- Hand-worked on/off slider of a pool robot. It carries a 6 × 3 mm magnet past a reed switch behind a sealed wall.
- Datum: pocket floor z 0; x 0 at the knob's middle when on; y from the mid-plane. Off is 7 mm towards -x.
- Housing above: knob window x -11 to 4.2, y ±8.2, outer face about z 11. Rails from y ±8.2 outward leave 2.2 mm over the floor.
- Pocket: ends at x 28.5, 28.6 mm wide.
- The magnet must sit at x 23, y 0 when on, close to the floor.
- The pocket's sides have a peak at x 19.5, y ±12, with 30 degree flanks.
- It must snap to either end at 3 to 6 N and never rest between.
- Floods with pool water; wet fingers.
- 50,000 a year.

Acetal is springy and slides well, so knob, plate and detent springs can be one moulding with no metal spring to rust.

The plate is 1.85 mm thick, which leaves 0.35 mm of play between floor and rails. A hollow knob, 8 × 16 mm, stands about 3.5 mm proud for a wet finger.

Two fingers, 2 mm thick and 19 mm long, end in nubs near y ±13.9. Passing the peak bends each by about 1.9 mm. The strain is 1.5 × 2 × 1.9 / 19² = 1.6%, and each finger presses with some 2.5 N. On the 30 degree flanks, with friction, the two ask about 4 N. The flanks are steeper than friction can hold, so the slider runs on to one end.

The magnet is pressed from below into a hole 5.84 mm wide. The pocket's floor then shuts it in.

The model, in build123d:

```python
"""Slider, drawn switched on and in its place in the robot: the brief's datum lies at x -50, y 0, z 290.5."""

import cmath
import math
from build123d import *

DRAFT = 1.0  # degrees
LEAST_DRAFT = 0.6  # on ribs, bosses, bores and deep walls
BOSS_D = 7
KNOB_X = (-54, -46)
KNOB_HALF = 8
KNOB_TOP = 305
SLIDER_Z, POCKET_END, DETENT_X, FINGER_ROOT, FINGER_Y = 290.5, -21.5, -27, -46, (9.7, 11.7)
NUB_Y = 13.9
NUB_R = 0.6
MAGNET, MAGNET_X, MAGNET_Z = (6, 3), -27, SLIDER_Z + 0.15  # hard ferrite, which pool water leaves alone
AXES = {"x": Vector(1, 0, 0), "y": Vector(0, 1, 0), "z": Vector(0, 0, 1)}


def slope(degrees):
    return math.tan(math.radians(degrees))


def outline(points, axis, at, grow=0.0):
    """A closed wire square to the axis through corners (u, v, radius), moved outward by grow."""
    spot = lambda c: Vector(*{"x": (at, c.real, c.imag), "y": (c.real, at, c.imag), "z": (c.real, c.imag, at)}[axis])
    p = [complex(*q[:2]) for q in points]
    hand = math.copysign(1, sum((p[i - 1].conjugate() * p[i]).imag for i in range(len(p))))
    marks = []
    for i, q in enumerate(points):
        a, b = p[i] - p[i - 1], p[(i + 1) % len(p)] - p[i]
        a, b = a / abs(a), b / abs(b)
        half = cmath.phase(b / a) / 2
        out, convex = -1j * hand * (a + b) / abs(a + b), math.copysign(1, half * hand)
        corner = p[i] + out * grow / math.cos(half)
        r = max(q[2] + convex * grow, 0.2) if len(q) > 2 and q[2] else 0
        leg = r * abs(math.tan(half))
        marks.append((corner - a * leg, corner - convex * out * r * (1 / math.cos(half) - 1), corner + b * leg, r))
    edges = []
    for (start, middle, end, r), following in zip(marks, marks[1:] + marks[:1]):
        if r:
            edges.append(Edge.make_three_point_arc(spot(start), spot(middle), spot(end)))
        edges.append(Edge.make_line(spot(end), spot(following[0])))
    return Wire(edges)


def rect(u0, u1, v0, v1, r=0.0):
    return [(u0, v0, r), (u1, v0, r), (u1, v1, r), (u0, v1, r)]


def about_u(half):
    """The whole of an outline that is symmetric about its u axis."""
    return half + [(q[0], -q[1], *q[2:]) for q in half[::-1] if q[1]]


def lofted(points, axis, stages, ruled=True):
    """A loft through one outline at stages (place along the axis, growth)."""
    return Solid.make_loft([outline(points, axis, at, grow) for at, grow in stages], ruled)


def sketch(points, axis, at, grow=0.0):
    """The face inside an outline; it looks along the axis."""
    face = Face(outline(points, axis, at, grow))
    return face if face.normal_at().dot(AXES[axis]) > 0 else -face


def drawn(points, axis, a, b, grow=0.0, draft=DRAFT):
    """A prism that narrows from a toward b by its draft."""
    return lofted(points, axis, [(a, grow), (b, grow - abs(b - a) * slope(draft))])


def rod(d, a, b, u=0.0, v=0.0, draft=0.0, axis="z"):
    """A cylinder from a to b along the axis; with draft it narrows toward b."""
    origin = {"x": (a, u, v), "y": (u, a, v), "z": (u, v, a)}[axis]
    plane = Plane(origin, z_dir=tuple(math.copysign(axis == k, b - a) for k in "xyz"))
    length = abs(b - a)
    return Solid.make_cone(d / 2, d / 2 - length * slope(draft), length, plane) if draft else Solid.make_cylinder(d / 2, length, plane)


def boss(root, face, x, y, d=BOSS_D):
    return rod(d, root, face, x, y, LEAST_DRAFT)


top, knob, end = SLIDER_Z + 2, rect(*KNOB_X, -KNOB_HALF, KNOB_HALF, 1.5), POCKET_END - 1
inner, outer = FINGER_Y
plate = about_u([(KNOB_X[0] - 1.5, 8.9, 1), (FINGER_ROOT - 1, 8.9), (FINGER_ROOT + 2, 8.2), (end - 1.5, 6.5), (end - 1.5, 9.4), (end, 9.4)])
nub = [(DETENT_X - 2.2, outer), (DETENT_X, NUB_Y + 0.35, NUB_R), (DETENT_X + 1.7, outer + 0.6), (DETENT_X + 1.7, inner)]
finger = [(FINGER_ROOT - 3, 8), (FINGER_ROOT - 3, outer, 1), *nub, (FINGER_ROOT, inner, 0.6), (FINGER_ROOT, 8)]
with BuildPart() as slider:
    extrude(sketch(plate, "z", top), -1.85)
    # Spring fingers of the detent
    extrude([sketch([(x, s * y, *r) for x, y, *r in finger], "z", top) for s in (1, -1)], -1.75)
    add(drawn(knob, "z", top - 1, KNOB_TOP, draft=LEAST_DRAFT))
    fillet(slider.faces().sort_by(Axis.Z)[-1].edges(), 1.2)
    add(drawn(rect(KNOB_X[0] + 2, KNOB_X[1] - 2, 2 - KNOB_HALF, KNOB_HALF - 2, 0.6), "z", SLIDER_Z - 1, KNOB_TOP - 2, draft=LEAST_DRAFT), mode=Mode.SUBTRACT)
    # The magnet is pressed in from below, where the pocket's floor shuts it in
    add(boss(top - 1, MAGNET_Z + MAGNET[1] + 1.2, MAGNET_X, 0, MAGNET[0] + 2.6))
    add(rod(MAGNET[0] - 0.16, SLIDER_Z, MAGNET_Z + MAGNET[1], MAGNET_X, 0), mode=Mode.SUBTRACT)

result = slider.part
```
